Take the motor's mounting face as z = 0. The shaft reaches 40 mm forward of it; from z = -40 to -23 a clamp grips it, plain and 19 mm across, and passes 19.1 N m at starts. Behind the face it carries, in turn, a bearing of 20 bore at z = 0 to 14, which locates it both ways; an end ring 4 thick and a 90 mm laminated core, both 22 bore, with the core at z = 25 to 115 and an inward tab 4.9 wide and 1.9 deep on +X; a hub of 21 bore up to z = 132.5, with a set screw on +X; a bearing of 17 bore at z = 137.1 to 149.1; and a brake hub of 15 bore at z = 155 to 171, with a 5 x 5 x 12 key for 8 N m. Core, ring and hub go on from the rear. It runs at up to 3,000 rpm, and 2,000 are made a year.

Stresses are low: 19.1 N m on 19 mm gives 14 MPa, and 8 N m on the 12 mm left under the brake key gives 24. C45 is enough, turned, milled and then ground on its seats between 4 mm centres.

The order of fitting settles the steps. From a 26 mm shoulder at z = 14 to 21 the diameters fall toward the rear: 21.94 for the bonded core, 21.03 for the pressed hub, 17.01 for the bearing and 14.99 for the brake hub. Each part passes the later seats freely. The front bearing comes from the other end, against the same shoulder, and a circlip groove at z = 0 locks it.

One groove, 5 mm wide, takes the core's tab and the hub's set screw. Its floor lies 9 mm from the axis, above the 8.5 mm radius of the rear journal, so the cutter runs out there without marking the bearing seat. A second circlip groove holds the brake hub.

CAD program (FreeCAD, mm):

```python
"""Motor shaft."""

import math
import FreeCAD as App
import Part
from FreeCAD import Vector

PRESS = 0.03  # shaft over its bore
SEAT = 0.01  # a k5 journal or an m6 pin over its size
TIGHT = 0.02  # an N6 or N7 bore, or a P9 keyway, under the bought part that it grips
BOND = 0.06  # room for adhesive on a diameter
LEAD = 0.5  # lead-in chamfer
EDGE = 0.3  # broken edge
CIRCLIP = {15: (1, 14.3, 1.1, 2.2, 3.6, 1.7, 3.3), 20: (1.2, 19, 1.3, 2.6, 4, 2, 3.6), 30: (1.5, 28.6, 1.6, 3.5, 5, 2, 4.2), 35: (1.5, 33, 1.6, 3.9, 5.6, 2.5, 5),
           47: (1.75, 49.5, 1.85, 4.4, 6.4, 2.5, 7.3), 55: (2, 58, 2.15, 5, 6.8, 2.5, 7.8)}
FRONT_BEARING = (20, 47, 14, 8)  # 6204
REAR_BEARING = (17, 40, 12, 8)  # 6203
BORE = 0
WIDTH = 2
OUTPUT_HOUSING_L, RING_L = 46, 65
CENTRE_ANGLE = 60
INPUT_AT = OUTPUT_HOUSING_L + RING_L
INPUT_L = 77
MOTOR_AT = INPUT_AT + INPUT_L
FRONT_SHIELD_L = 17
BODY_AT, BODY_L = MOTOR_AT + FRONT_SHIELD_L, 118
REAR_AT, REAR_SHIELD_L = BODY_AT + BODY_L, 19
REAR_SEAT_END = 16
WAVE_H = 1.9
SHEET = 0.5
LAMINATIONS = 180
STACK_AT, STACK_L = BODY_AT + 8, SHEET * LAMINATIONS
CORE_BORE = 22
TAB_W = 5
TAB_DEPTH = 2
MOTOR_SHAFT_D, MOTOR_SHAFT_OUT, FRONT_JOURNAL_OUT, ROTOR_SHOULDER_D = 19, 40, 4, 26
END_RING_T = 4
SENSOR_HUB_BORE = 21
REAR_BEARING_AT = REAR_AT + REAR_SEAT_END - WAVE_H - REAR_BEARING[WIDTH]
STUB_D, STUB_KEY, STUB_TAIL = 15, (5, 5, 12, 3), 3
CENTRE_D = 4
BRAKE_AT = REAR_AT + REAR_SHIELD_L
BRAKE_HUB_Z = 1
BRAKE_HUB_L = 16
CORE_Z, REAR_JOURNAL_Z, STUB_Z = STACK_AT - MOTOR_AT, REAR_BEARING_AT - MOTOR_AT, BRAKE_AT + BRAKE_HUB_Z - MOTOR_AT
MOTOR_SHAFT_END = STUB_Z + BRAKE_HUB_L + STUB_TAIL
MOTOR_SHAFT_OUTSIDE = [
    (MOTOR_SHAFT_D - SEAT, -MOTOR_SHAFT_OUT, LEAD), (MOTOR_SHAFT_D - SEAT, -FRONT_JOURNAL_OUT), (FRONT_BEARING[BORE] + SEAT, -FRONT_JOURNAL_OUT + LEAD),
    (FRONT_BEARING[BORE] + SEAT, FRONT_BEARING[WIDTH]), (ROTOR_SHOULDER_D, FRONT_BEARING[WIDTH], EDGE), (ROTOR_SHOULDER_D, CORE_Z - END_RING_T, EDGE),
    (CORE_BORE - BOND, CORE_Z - END_RING_T), (CORE_BORE - BOND, CORE_Z + STACK_L - LEAD),
    (SENSOR_HUB_BORE + PRESS, CORE_Z + STACK_L), (SENSOR_HUB_BORE + PRESS, REAR_JOURNAL_Z, EDGE), (REAR_BEARING[BORE] + SEAT, REAR_JOURNAL_Z),
    (REAR_BEARING[BORE] + SEAT, STUB_Z, EDGE), (STUB_D - SEAT, STUB_Z), (STUB_D - SEAT, MOTOR_SHAFT_END, LEAD)]
CENTRE_DEPTH = CENTRE_D / 2 / math.tan(math.radians(CENTRE_ANGLE / 2))
MOTOR_SHAFT_INSIDE = [(CENTRE_D, -MOTOR_SHAFT_OUT), (0, CENTRE_DEPTH - MOTOR_SHAFT_OUT), (0, MOTOR_SHAFT_END - CENTRE_DEPTH), (CENTRE_D, MOTOR_SHAFT_END)]


def chamfered(points):
    """The corners of a closed (diameter, z) outline, each chamfered one as two."""
    corners = []
    for before, (d, z, *size), after in zip(points[-1:] + points, points, points[1:] + points[:1]):
        for other in (before, after) if size else ():
            share = size[0] / math.hypot((other[0] - d) / 2, other[1] - z)
            corners.append((d + (other[0] - d) * share, z + (other[1] - z) * share))
        corners += [] if size else [(d, z)]
    return corners


def section(outside, inside):
    """Half section of a turned piece, to revolve about Z."""
    points = [Vector(d / 2, 0, z) for d, z in chamfered(outside + inside[::-1])]
    return Part.Face(Part.makePolygon(points + points[:1]))


def circlip_groove(size, face, side):
    """Groove diameter, from and to, for a circlip that lies against a face; side is -1 before it, 1 behind."""
    _, diameter, width, *_ = CIRCLIP[size]
    return diameter, *sorted((face, face + side * width))


def groove(size, face, side):
    diameter, start, end = circlip_groove(size, face, side)
    base = Vector(0, 0, start)
    outer = Part.makeCylinder((size + 1) / 2, end - start, base)
    return outer.cut(Part.makeCylinder(diameter / 2, end - start, base))


def slot(floor, start, end, width, depth):
    """A round-ended slot along Z on the +X side, from its floor outwards; start and end are the centres of its ends."""
    r = width / 2
    a, b = Vector(floor, -r, start), Vector(floor, -r, end)
    c, d = Vector(floor, r, end), Vector(floor, r, start)
    outline = Part.Wire([
        Part.LineSegment(a, b).toShape(),
        Part.Arc(b, Vector(floor, 0, end + r), c).toShape(),
        Part.LineSegment(c, d).toShape(),
        Part.Arc(d, Vector(floor, 0, start - r), a).toShape()])
    return Part.Face(outline).extrude(Vector(depth, 0, 0))


STUB_KEY_Z = STUB_Z + BRAKE_HUB_L / 2

shaft = section(MOTOR_SHAFT_OUTSIDE, MOTOR_SHAFT_INSIDE).revolve(Vector(0, 0, 0), Vector(0, 0, 1), 360)
shaft = shaft.cut(groove(FRONT_BEARING[BORE], 0, -1))
shaft = shaft.cut(groove(STUB_D, STUB_Z + BRAKE_HUB_L, 1))
shaft = shaft.cut(slot(CORE_BORE / 2 - TAB_DEPTH, CORE_Z, REAR_JOURNAL_Z, TAB_W, 2 * TAB_DEPTH))  # for the laminations' tabs
key_w = STUB_KEY[0] - TIGHT
key_reach = (STUB_KEY[2] - key_w) / 2
shaft = shaft.cut(slot(STUB_D / 2 - STUB_KEY[3], STUB_KEY_Z - key_reach, STUB_KEY_Z + key_reach, key_w, STUB_KEY[1]))

result = shaft
Part.show(result)
```
